Behind a distribution block, a sliding latch and its spring need a cover that guides them and limits the travel.

All sizes from the block's left side (x), the latch's centre (y) and the block's back (z):

- The block's floor is at z = 4.5. It has two grooves, 0.4 mm deep, from x = 19.2 to 31.8 and y = ±10 to ±11.5.
- The latch is a plate from z = 3.1 to 4.4, 19.6 mm wide. Ears, 23 mm wide over both, lie at x = 14 to 16. A window in it, 3.4 mm wide, ends at x = 28. A lug, 3 mm wide at x = 13 to 14.5, reaches back to z = 1.4 and takes the spring's push.
- It must move 3.2 mm to the right and no further, and come back to the same place.
- Spring: 3 mm in diameter, axis at z = 2.9, from x = 14.5 to 26.5. It must be held back while this piece is fitted.
- The latch can press this piece backward with 105 N at its right end.
- A rail leaves room from x = 7.5 to 32.4.
- 60,000 a year; permanent once fitted.

Guide, spring seat and both stops go into one small moulding. It is PA6-GF30 V0, like the block's floor, so the two can be welded by ultrasound without screws in the rail's space.

A plate 2 mm thick lies behind the latch, 0.2 mm clear of it. Two rims stand on the plate and enter the floor's grooves, where they are welded. Together they offer 2 x 12.6 x 1.5 = 37.8 mm², so 105 N makes about 2.8 MPa on average, and more at the right end. The force acts there, 6.3 mm from the rims' middle. With a section modulus of 2 x 1.5 x 12.6² / 6 = 79.4 mm³ this adds 105 x 6.3 / 79.4 = 8.3 MPa, so the weld's right end bears about 11 MPa, averaged over the rims' width. The plate's bending between the rims adds more than that. The rims' middles are 21.5 mm apart, and with the force midway each rim's foot takes about 105 x 21.5 / 16 = 141 Nmm. With a section modulus of 12.6 x 1.5² / 6 = 4.7 mm³ this adds 30 MPa, even if the rim's whole length shares it. The weld's edge then bears 41 MPa or more at the right end, which a weld in this nylon may not hold. The first welded pieces must be tried with this force at that end. If they tear, the rims and their grooves must grow outward to a width of 3 mm, with two of the ridges described below on each rim. The model still has rims 1.5 mm wide.

Rims with flat ends that fill the grooves without play can't be welded reliably: no ridge starts the melt, and the melt has no room. So the rims end 0.1 mm short of the grooves' bottom, at z = 4.8, and each carries a 60° ridge, 0.5 mm high, along its middle. The ridge's section of 0.14 mm² melts and all but fills the 1.5 x 0.1 = 0.15 mm² under the rim's end. The designer of the block's floor is asked to make the grooves 0.05 mm larger on every side, from x = 19.15 to 31.85 and y = ±9.95 to ±11.55, and to leave their depth. At first only the ridges stand in the grooves, and the rims are still 0.1 mm outside, so the welding fixture must hold the piece in line until they enter.

The rims begin at x = 19.2. The latch's ears strike them after 3.2 mm, so they are also the outer stop. A post from x = 26.5 to 28 takes the spring's thrust on one side, and on the other it stops the latch's window on the way back.

The spring lies in a bed 3.4 mm wide, over a local thickening of the plate. A slot beside the post lets a thin blade hold the spring compressed during fitting. Nothing is undercut.

CAD program (FreeCAD, mm):

```python
"""Latch keeper. Guides the latch, houses its spring and stops it both ways"""

import FreeCAD as App
import Part
from FreeCAD import Vector

WALL = 1.5
RIB = 1.2
PLAY = 0.1
FLOOR = (4.5, 6)
ETCH = 0.4
EAR_X = (14, 16)
LATCH_TRAVEL = 3.2
COIL_X = (14.5, 26.5)
COIL_D = 3
COIL_Z = 2.9
KEEPER_X, KEEPER_Z, KEEPER_RIM = (11.5, 31.8), (0.9, 2.9), (10, 11.5)
RIM_X = (EAR_X[1] + LATCH_TRAVEL, KEEPER_X[1])
RIDGE = (0.58, 0.5)  # width and height, for 60 degrees; melts in the weld


def about(middle, size):
    return middle - size / 2, middle + size / 2


def prism(x, y, z):
    """A block over three spans."""
    return Part.makeBox(x[1] - x[0], y[1] - y[0], z[1] - z[0], Vector(x[0], y[0], z[0]))


(back, face), bed = KEEPER_Z, COIL_Z - COIL_D / 2 - 2 * PLAY
keeper = prism(KEEPER_X, about(0, 2 * KEEPER_RIM[1]), KEEPER_Z)
keeper = keeper.fuse(prism(KEEPER_X, about(0, COIL_D + 2 * WALL), (0, back)))
keeper = keeper.cut(prism((COIL_X[0] - WALL - 2 * PLAY, COIL_X[1]), about(0, COIL_D + 4 * PLAY), (bed, face)))
keeper = keeper.cut(prism((COIL_X[1] - RIB, COIL_X[1]), about(0, COIL_D), (0, bed)))  # for the blade that holds the spring back while the keeper goes on
stop = prism((COIL_X[1], COIL_X[1] + WALL), about(0, COIL_D), (face, FLOOR[0] - PLAY))
(inner, outer), middle, end = KEEPER_RIM, sum(KEEPER_RIM) / 2, FLOOR[0] + ETCH - PLAY  # the play is room for the melt
outline = [(inner, face), (outer, face), (outer, end), (middle + RIDGE[0] / 2, end), (middle, end + RIDGE[1]), (middle - RIDGE[0] / 2, end), (inner, end), (inner, face)]
rim = Part.Face(Part.makePolygon([Vector(RIM_X[0], y, z) for y, z in outline])).extrude(Vector(RIM_X[1] - RIM_X[0], 0, 0))
keeper = keeper.multiFuse([stop, rim, rim.mirror(Vector(0, 0, 0), Vector(0, 1, 0))]).removeSplitter()

result = keeper
Part.show(result)
```
